Holds two lithium packs down in a robotic mower and carries the main circuit board above them. x forward from the rear axle, y from the middle, z from the ground.

- Packs: 135 x 70 x 42 mm, 0.8 kg each, centred at (43.5, ±43), tops at z = 161.2. Each has a 6.4 mm foam pad on top, to be squeezed by about 30%.
- The packs must not slide backward when the mower reverses into a tree.
- Body bosses with 3.1 mm pilot holes: (33, 0) and (92, 0) at z = 130.2, between the packs; (-52, ±50) at z = 165.7.
- Board: 124 x 156 mm, underside at z = 177, holes at (-11, 0), (103, 0) and (-11, 46 and 103, ±73). It has 6.4 mm windows over the two middle bosses.
- Motor cables, 5 mm thick, rise near x = -32.
- Dealers should lift board and clamp off together.
- It must not feed a battery fire.
- 10,000 a year.

Next to lithium cells and a power board I want a flame-retardant plastic, so this is PC-ABS of class V0, injection moulded. The plate is 2.5 mm thick with its underside at z = 165.7. That leaves 4.5 mm for the 6.4 mm foam, a squeeze of 30%.

A thin plate would bow under the foam, so six ribs run along it and five across, about 4 mm high, on the side away from the packs. Two more ribs hang 14 mm down behind the packs, 0.4 mm from their ends, and stop them sliding back.

The two middle screws sit at the bottom of deep wells that reach down between the packs. A driver passes through the board's windows into them, so the board stays on its eight posts while the clamp comes off. Two more screws hold the tail. An opening of 15 x 28 mm at x = -32 lets the motor cables through.

The part in build123d (millimetres):

```python
"""Battery clamp."""

import math
from functools import cache
from build123d import *

WALL, SKIN, THIN, RIB, DRAFT = 3.2, 3, 2.5, 2, 1
ROOT = 0.7
CLEAR = 4.4
BOSS_H = 11
WELL_D = 9.4
SMALL_BOSS_D = 6.4
SMALL_PILOT = 2.3
FLOOR_Z = 116
FLOOR = FLOOR_Z + WALL
PACK = (135, 70, 42)
PACK_X = 43.5
CLAMP_Z, CLAMP_WELLS, CLAMP_SCREWS = 165.7, ((33, 0), (92, 0)), ((-52, 50),)
MAIN_AT = (46, 0, 177)
MAIN_HOLES = ((-57, 73), (57, 73), (0, 73), (-57, 0), (57, 0))
CUT_OUT = Mode.SUBTRACT


def tan(degrees):
    return math.tan(math.radians(degrees))


def pairs(*places):
    """Each place and its twin on the right side."""
    return [(p[0], side * p[1], *p[2:]) for p in places for side in ((1, -1) if p[1] else (1,))]


def both(*shapes):
    return [*shapes, *(shape.mirror(Plane.XZ) for shape in shapes)]


def whole(half):
    return (*half, *((x, -y, r) for x, y, r in reversed(half) if y))


def oblong(length, width, r, x=0, y=0):
    return tuple((x + i * length / 2, y + j * width / 2, r) for i, j in ((-1, 1), (1, 1), (1, -1), (-1, -1)))


def outline(plan, inset=0.0, z=0.0):
    """A clockwise plan with its corners rounded, moved inward by inset."""
    corners, ends, edges = [Vector(x, y, z) for x, y, _ in plan], [], []
    for k, corner in enumerate(corners):
        a, b = (corner - corners[k - 1]).normalized(), (corners[(k + 1) % len(plan)] - corner).normalized()
        middle, convex = Vector(a.Y + b.Y, -a.X - b.X), 1 if a.cross(b).Z < 0 else -1
        corner = corner + middle * (inset / (1 + a.dot(b)))
        r, turn = plan[k][2] and max(plan[k][2] - convex * inset, 0.6), math.acos(a.dot(b)) / 2
        ends.append((corner - a * (r * math.tan(turn)), corner + middle.normalized() * (convex * r * (1 / math.cos(turn) - 1)), corner + b * (r * math.tan(turn))))
    for k, (start, middle, end) in enumerate(ends):
        if plan[k][2]:
            edges.append(Edge.make_three_point_arc(start, middle, end))
        edges.append(Edge.make_line(end, ends[(k + 1) % len(plan)][0]))
    return Wire(edges)


def drafted(plan, z0, z1, inset=0.0, draft=DRAFT):
    """A prism that narrows from z0 to z1."""
    return Solid.make_loft([outline(plan, inset, z0), outline(plan, inset + abs(z1 - z0) * tan(draft), z1)], ruled=True)


def turned(*profile):
    """A solid of revolution about z through (radius, height)."""
    return Solid.revolve(Face(Wire.make_polygon([(r, 0, z) for r, z in profile])), 360, Axis.Z)


def peg(d, z0, z1, at=(0, 0), draft=0.6):
    """A round boss or core pin, d across at z0, that narrows toward z1."""
    return Pos(*at) * turned((0, z0), (d / 2, z0), (d / 2 - abs(z1 - z0) * tan(draft), z1), (0, z1))


def boss(d, tip, root, at=(0, 0), draft=0.6):
    """A boss that is d across at its tip and grows toward its root."""
    return peg(d, tip, root, at, -draft)


def bore(d, mouth, end, at=(0, 0), lead=0.4, draft=0.0):
    """A hole with a lead-in at its mouth."""
    way = math.copysign(lead, end - mouth)
    return Pos(*at) * turned((0, mouth - way), (d / 2 + 2 * lead, mouth - way), (d / 2, mouth + way), (d / 2 - abs(end - mouth) * tan(draft), end), (0, end))


def screw_hole(d, mouth, end, at=(0, 0)):
    """The cored hole of a tapping screw, d across half-way down the thread."""
    return bore(d + 0.1, mouth, end, at, draft=0.55)


def hole(d, z0, z1, at=(0, 0)):
    return peg(d, z0, z1, at, 0)


def rib(a, b, z0, z1, t=RIB, draft=0.55, r=0):
    """A rib from a to b, t thick at its root z0; r rounds its ends."""
    way = Vector(*b) - Vector(*a)
    return Location((Vector(*a) + Vector(*b)) / 2, math.degrees(math.atan2(way.Y, way.X))) * drafted(oblong(way.length, t, r), z0, z1, draft=draft)


def sharp(solid, low=-500, high=500, inside=True):
    """The sharp inside corners of a solid that lie between two heights, or its sharp outside edges."""
    found, first = ShapeList(), {}
    for face in solid.faces():
        for edge in face.edges():
            if first.setdefault(edge, face) != face and all(low - 0.01 < (edge @ t).Z < high + 0.01 for t in (0, 0.5, 1)):
                a, b = face.normal_at(edge @ 0.5), first[edge].normal_at(edge @ 0.5)
                if a.dot(b) < 0.8 and solid.is_inside(edge @ 0.5 + (a - b) * 0.1) == inside:
                    found.append(edge)
    return found


@cache
def make_battery_clamp():
    top, tail, (main_x, _, board_z) = CLAMP_Z + THIN, PACK_X - PACK[0] / 2 - 0.4, MAIN_AT
    posts = [(main_x + x, y) for x, y in pairs(*MAIN_HOLES)]
    with BuildPart() as clamp:
        add(drafted(whole(((-60, 58, 8), (-26, 79, 8), (113, 79, 8))), CLAMP_Z, top))
        add([*(rib((-22, y), (110, y), top - 1, top + 4.5) for y in (-56, -36, -16, 16, 36, 56)), *(rib((x, -76), (x, 76), top - 1, top + 4) for x in (-20, 2, 22, 52, 80)),
             *both(rib((tail - 1, 20), (tail - 1, 70), CLAMP_Z + 1, CLAMP_Z - 14)), *(boss(SMALL_BOSS_D, board_z, top - 1, at) for at in posts),
             *(boss(WELL_D + 3.8, FLOOR + BOSS_H, top, at) for at in CLAMP_WELLS)])
        fillet(sharp(clamp.part, CLAMP_Z, CLAMP_Z), THIN / 2)
        fillet(sharp(clamp.part, top, top), ROOT)
        add([*(boss(WELL_D - 0.4, FLOOR + BOSS_H + SKIN, top + 1, at) for at in CLAMP_WELLS), *(hole(CLEAR, top + 1, FLOOR, at) for at in (*CLAMP_WELLS, *pairs(*CLAMP_SCREWS))),
             *(screw_hole(SMALL_PILOT, board_z, top, at) for at in posts), drafted(oblong(15, 28, 5, -32), top + 1, CLAMP_Z - 1)], mode=CUT_OUT)
    return clamp.part


result = make_battery_clamp()
```
